Eight of these upright pieces form the bumper cage of a 1.5 kg drone, so 1,200 are needed a year. Crews change them by hand.

Datum: the crossing with the guard plate; u outward, z up.
- Guard: 2 mm thick, middle at z 0. Its own open slot ends at u −3; its inner edge is at −10.5.
- Hoops: 2 mm thick, middles at z +67.5 and −70.5. Their strips run from u −108.5 to −103.
- A rubber ring, 1.4 mm thick when stretched, lashes each crossing and needs a hold.
- Propellers sweep out to u −13 between z −29 and −39.
- The floor is at z −81; the lower ends carry the drone.
- Upright wall: 710 N inward at z 0, up to 33° off the rib's plane. Leaning drone: 165 N at z −40.
- The rib must not back out if a rubber ring fails.

An upright wall should push where the guard can back the rib up, at z 0. So the outer edge is a shallow curve with its apex 4.5 mm outside the crossing, and the 33 mm knees lie behind it.

A flat C, routed from 2 mm 7075-T6, is cheap to keep as a spare. Between guard and hoops it is about 6 mm wide at its narrowest, some 30 mm above and below the guard, and 9 mm along the legs, and passes the propellers by about 8 mm. Its 2.1 mm slot slides onto the guard; 710 N on the 2 x 2 mm contact give 178 MPa, against a yield of 500.

Each end is a round head with a notch for the hoop. A finger reaches 5.5 mm down behind the hoop's strip, so metal holds the rib and the rubber only keeps the hoop in its notch. Small grooves in the jaws and head tips hold the rings. The lower half is 3 mm deeper, to match the lower hoop.

The model, in CadQuery:

```python
"""Rib. C-shaped rib. Its jaws slide onto the guard, and its two round heads hook over the hoops, so that it cannot back out.

It is drawn lying flat, from the same datum: x is the brief's u, y is the brief's z, and the sheet's thickness lies along the program's z.
"""

import cadquery as cq

PLATE = 2
HOOP_INSET = 105
PLAY, INSIDE_R, CORD = 0.1, 0.95, 1.4  # the rubber rings' 1.5 cord thins as they are stretched by a seventh
GUARD_WEB, HOOP_WEB = (-10.5, -3), (-3.5, 2)  # what is left of a plate at a node, along the rib
HOOP_HEIGHT, RIB_DROP, RIB_BACK, RIB_TIP, RIB_FINGER = 67.5, 3, 76.6, -114, 63
RIB_APEX, RIB_KNEE, RIB_CREST = (6, 0, 200), (-1, 56.5, 33), (-82, 78, 70)
RIB_HEAD = [(-99, RIB_BACK, 30), (RIB_TIP, RIB_BACK - 1.6, 8), (RIB_TIP, RIB_FINGER, 4)]
RIB_INNER = [(-99, 66.2, 12), (-86, 70.2, 30), (-3.5, 47.5, 28)]
JAW, JAW_HOOK, HOOK_LENGTH, HOOK_R = [(-3.5, 16, 24), (-9.5, 5, 3)], (-5.8, 6.8), 4, 0.4  # the flare round the guard, and the groove for its rubber ring
HOOP_Z = {1: HOOP_HEIGHT, -1: HOOP_HEIGHT + RIB_DROP}


def rounded(*corners):
    """A flat face from corners (x, y) or (x, y, radius)."""
    points = [cq.Vector(*corner[:2]) for corner in corners]
    outline = cq.Face.makeFromWires(cq.Wire.makePolygon(points, close=True))
    for point, (_, _, *radius) in zip(points, corners):
        if radius:
            corner = min(outline.Vertices(), key=lambda v: (v.Center() - point).Length)
            outline = outline.fillet2D(radius[0], [corner])
    return outline


def sheet():
    """A fresh workplane on the underside of the sheet."""
    return cq.Workplane("XY", origin=(0, 0, -PLATE / 2))


def slot(width):
    """A square-ended slot along -x, with the cutter's relief at both sides of its end."""
    reliefs = [(-INSIDE_R, way * (width + PLAY) / 2) for way in (1, -1)]
    return (
        sheet().center(-14 / 2, 0).rect(14, width + PLAY).extrude(PLATE)
        .union(sheet().pushPoints(reliefs).circle(INSIDE_R).extrude(PLATE))
    )


def rib_half(way):
    """The upper (1) or lower half of a rib's outline: over the knee, round the head and the hoop's notch, and back to the jaw."""
    inner, outer = HOOP_WEB[0] - PLAY / 2 - HOOP_INSET, HOOP_WEB[1] + PLAY / 2 - HOOP_INSET
    roof, drop = HOOP_HEIGHT + PLATE / 2, HOOP_Z[way] - HOOP_HEIGHT
    notch = [(inner, RIB_FINGER, 1), (inner, roof), (outer, roof), (outer, RIB_INNER[0][1], 0.3)]
    half = [RIB_KNEE, RIB_CREST, *RIB_HEAD, *notch, *RIB_INNER]
    return [(u, way * (z + drop), *r) for u, z, *r in half] + [(u, way * z, r) for u, z, r in JAW]


plan = rounded(RIB_APEX, *rib_half(1), *reversed(rib_half(-1)))
rib = cq.Workplane(obj=cq.Solid.extrudeLinear(plan, cq.Vector(0, 0, PLATE))).translate((0, 0, -PLATE / 2))
rib = rib.cut(slot(PLATE).translate((GUARD_WEB[1], 0, 0)))

for way, z in HOOP_Z.items():
    reliefs = [(u - side * (INSIDE_R - PLAY / 2) - HOOP_INSET, way * (z + PLATE / 2)) for u, side in zip(HOOP_WEB, (-1, 1))]
    rib = rib.cut(sheet().pushPoints(reliefs).circle(INSIDE_R).extrude(PLATE))

    # grooves for the rubber rings
    rib = rib.cut(
        sheet()
        .center(JAW_HOOK[0], way * (JAW_HOOK[1] + INSIDE_R - CORD / 2 + HOOK_LENGTH / 2))
        .slot2D(HOOK_LENGTH + 2 * INSIDE_R, 2 * INSIDE_R, 90)
        .extrude(PLATE)
    )
    lip = (JAW_HOOK[0] - INSIDE_R, way * (JAW_HOOK[1] + HOOK_LENGTH - INSIDE_R), 0)
    rib = rib.edges("|Z").edges(cq.selectors.NearestToPointSelector(lip)).fillet(HOOK_R)
    rib = rib.cut(
        sheet()
        .center(RIB_TIP + CORD - INSIDE_R - HOOK_LENGTH / 2, way * (z + PLATE / 2))
        .slot2D(HOOK_LENGTH + 2 * INSIDE_R, 2 * INSIDE_R)
        .extrude(PLATE)
    )

result = rib
```
